The fixed back wall of a loader's split bucket pushes and holds abrasive spoil, and 40 are built a year. Its datum is the vertical plane on which the stiffening ribs and a 50 mm box tube bear from behind, at the height where the wall must fold forward to a scraper blade: the blade, 12 mm thick and 912 mm long, slopes down and forward at 42 degrees from vertical, starts 8 mm and ends 108 mm along that slope, and takes 5.9 kN spread over its length. Side plates stand 472 mm from the middle; the front jaw's hinge axis is 24 mm ahead and 386 mm up, its hinge lugs begin 391 mm from the middle, everything outboard of them must stay free from 308 mm up, and between them spoil must not spill over the top when the bucket curls back.

One folded sheet does the work of a wall, a blade seat and a spill guard, with no seam for spoil to wear open. It is 5 mm S355, laser cut and bent three times with a 10 mm inside radius.

The lower leg follows the blade's slope for 75 mm, so the blade overlaps it well and still stands 33 mm clear. The push acts about 80 mm below the fold: 5.9 kN × 80 mm on a section 944 × 5 mm is 120 MPa, which S355 carries.

The wall is 944 mm wide and fits between the side plates. Above 308 mm it narrows to 782 mm, ending where the hinge lugs begin, and leaves the jaw's hinges free. This middle part rises to 395 mm, leans forward at 45 degrees to about 442 mm, then turns down by 90 degrees. The hook throws spoil back into the bucket and stiffens the free top edge.

The model, in FreeCAD:

```python
"""Mouldboard. Forward is -x and up is +z; the datum plane, which is the wall's back, lies at x = -240, and the lower fold at z = 0."""

import math
import FreeCAD as App
import Part
from FreeCAD import Vector

SIDES = (-1, 1)  # left, right
BUCKET_HALF, BUCKET_SIDE_T = 480, 8
BOARD_U, BOARD_T, BOARD_R, BOARD_TOP, BOARD_RAKE, BOARD_TOE = -245, 5, 10, 308, 42, 75
GUARD, GUARD_HALF = ((-242.5, 395), (-292, 445), (-332, 406)), 391


def sind(angle):
    return math.sin(math.radians(angle))


def cosd(angle):
    return math.cos(math.radians(angle))


def tand(angle):
    return math.tan(math.radians(angle))


def step(point, length, angle):
    return point[0] + length * cosd(angle), point[1] + length * sind(angle)


def heading(a, b):
    return math.degrees(math.atan2(b[1] - a[1], b[0] - a[0]))


def face_through(bends):
    """A face from (way in, middle, way out) of each corner, joined by straight lines."""
    bends = [[Vector(x, y, 0) for x, y in bend] for bend in bends]
    edges = []
    for (a, m, b), (c, _, _) in zip(bends, bends[1:] + bends[:1]):
        if a.distanceToPoint(b) > 1e-6:
            edges.append(Part.Arc(a, m, b).toShape())
        if b.distanceToPoint(c) > 1e-6:
            edges.append(Part.LineSegment(b, c).toShape())
    return Part.Face(Part.Wire(edges))


def contour(*corners, radius=0):
    """A polygon; a corner (x, y, r) is rounded by r, the others by radius."""
    bends = []
    for before, here, after in zip(corners[-1:] + corners[:-1], corners, corners[1:] + corners[:1]):
        r, come, go = here[2] if len(here) > 2 else radius, heading(before, here), heading(here, after)
        turn = (go - come + 180) % 360 - 180
        back = r * tand(abs(turn) / 2)
        middle = step(here, r / cosd(turn / 2) - r, come + turn / 2 + math.copysign(90, turn))
        bends.append((step(here, -back, come), middle, step(here, back, go)))
    return face_through(bends)


def strip(points, t, r):
    """The section of sheet t thick, folded along a middle line with the inside radius r."""
    ways = [heading(a, b) for a, b in zip(points, points[1:])]
    skins = {1: [], -1: []}
    for point, come, go in zip(points, ways[:1] + ways, ways + ways[-1:]):
        turn = (go - come + 180) % 360 - 180
        for hand, skin in skins.items():
            skin.append((*step(point, hand * t / 2 / cosd(turn / 2), come + turn / 2 + 90), 0 if not turn else r if hand * turn > 0 else r + t))
    return contour(*skins[-1], *skins[1][::-1])


KNEE, RAKE = (BOARD_U + BOARD_T / 2, 0), 270 - BOARD_RAKE

half = BUCKET_HALF - BUCKET_SIDE_T
section = strip([step(KNEE, BOARD_TOE, RAKE), KNEE, *GUARD], BOARD_T, BOARD_R)
section.Placement = App.Placement(Vector(0, half, 0), App.Rotation(Vector(1, 0, 0), 90))
board = section.extrude(Vector(0, -2 * half, 0))

for s in SIDES:  # the spill guard ends at the hinge lugs
    notch = contour((s * GUARD_HALF, BOARD_TOP, 5), (s * (half + 1), BOARD_TOP), (s * (half + 1), 500), (s * GUARD_HALF, 500))
    notch.Placement = App.Placement(Vector(0, 0, 0), App.Rotation(Vector(1, 1, 1), 120))
    board = board.cut(notch.extrude(Vector(-400, 0, 0)))

result = board.removeSplitter()
Part.show(result)
```
